- One of two side walls of a toy tank's fixed turret; it also carries the hatch's hinge.
- Datum: y forward from the drive axle, z up from the deck's top, mm.
- Deck, 2 thick: slot 16.2 × 2.2, long in y, at y = 61. A 2 × 6 tapping screw comes up through its middle.
- Rear wall: tab 10 × 2, upright, at (35, 16.7).
- Front wall: tab 10 × 2, leaning back 14°, at (84.55, 16.7).
- Both tabs are 1.8 long and split for a 2 mm screw with a 3.8 head.
- Hatch: flat pivots 4 × 2 that turn through 180° about (83.7, 34.5).
- If the toy is lifted by its gun barrel, the foot is pulled with about 9 N.
- Height limit: 51 above the deck.
- Two per toy, 40,000 a year.

The wall is laser-cut from 2 mm plywood, and the same piece turned over serves the other side.

The body is a 60 × 34.5 rectangle, long enough to leave 4 mm of wood in front of the leaning slot. Slots are 10.2 × 2.2, 0.2 over the tabs.

The hinge costs no extra part. A round ear of 5 radius stands on the top edge at the pivot, with a 5 hole. A 4 × 2 pivot measures 4.5 over its corners, so it turns with 0.5 to spare, and 2.5 of wood is left round it. The ear tops out at 39.5, well under the limit.

At the foot, a single tab 16 wide enters the deck by 1.8. The screw from below bites in a 1.3 slit that runs 5 into the wall; 4 of its 6 mm get past the deck. The grip in the slit should be tested against the 9 N pull.

The model, in CadQuery:

```python
"""Turret side, drawn flat: x is the brief's y, and y is the height above the floor, 53.5 more than the brief's z."""

import cadquery as cq

PLY = 2
WIDE_TAB = 16
TAB = 10
TAB_REACH, TAB_LEAD = PLY - 0.2, 0.4  # a tab ends below the face, so that the screw draws its shoulder tight
SLOT_PLAY = 0.2  # along the tab and through its thickness: the screw makes the joint
SLOT = PLY + SLOT_PLAY
SLIT, SLIT_DEPTH = 1.3, 5
DECK_TOP = 53.5
TURRET_LENGTH = 60
TURRET_HEIGHT = 34.5
TURRET_Y = 61
WALL_TAB_HEIGHT, REAR_WALL_Y, FRONT_WALL_Y = 16.7, 35, 84.55
ELEVATION = 14  # of the barrel; the front wall leans back by as much
EAR_Y, EAR_R, EAR_HOLE = 83.7, 5, 5  # 0.5 of play over the corners of the lid's pivots
LID_Z = DECK_TOP + TURRET_HEIGHT
REAR_WALL_TAB = (REAR_WALL_Y, DECK_TOP + WALL_TAB_HEIGHT), 90
FRONT_WALL_TAB = (FRONT_WALL_Y, DECK_TOP + WALL_TAB_HEIGHT), 90 + ELEVATION
TURRET_TABS = [REAR_WALL_TAB, FRONT_WALL_TAB]


def split_tab(point, width=TAB):
    """A tab that points down from a point on the shoulder, and its slit."""
    shoulder = cq.Workplane("XY", origin=(*point, 0))
    tab = (
        shoulder.polyline(
            [
                (-width / 2, 0),
                (-width / 2, -TAB_REACH + TAB_LEAD),
                (-width / 2 + TAB_LEAD, -TAB_REACH),
                (width / 2 - TAB_LEAD, -TAB_REACH),
                (width / 2, -TAB_REACH + TAB_LEAD),
                (width / 2, 0),
            ]
        )
        .close()
        .extrude(PLY)
    )
    slit = (
        cq.Workplane("XY", origin=(*point, 0))
        .center(0, (SLIT_DEPTH - PLY) / 2)
        .rect(SLIT, SLIT_DEPTH + PLY)
        .extrude(PLY)
    )
    return tab, slit


tab, slit = split_tab((TURRET_Y, DECK_TOP), WIDE_TAB)
ear = cq.Workplane("XY").center(EAR_Y, LID_Z).circle(EAR_R).extrude(PLY)
ear_hole = cq.Workplane("XY").center(EAR_Y, LID_Z).circle(EAR_HOLE / 2).extrude(PLY)

side = (
    cq.Workplane("XY")
    .center(TURRET_Y, DECK_TOP + TURRET_HEIGHT / 2)
    .rect(TURRET_LENGTH, TURRET_HEIGHT)
    .extrude(PLY)
    .union(ear)
    .cut(ear_hole)
    .union(tab)
    .cut(slit)
)
for point, slope in TURRET_TABS:
    slot = (
        cq.Workplane("XY", origin=(*point, 0))
        .transformed(rotate=(0, 0, slope))
        .rect(TAB + SLOT_PLAY, SLOT)
        .extrude(PLY)
    )
    side = side.cut(slot)

result = side
```
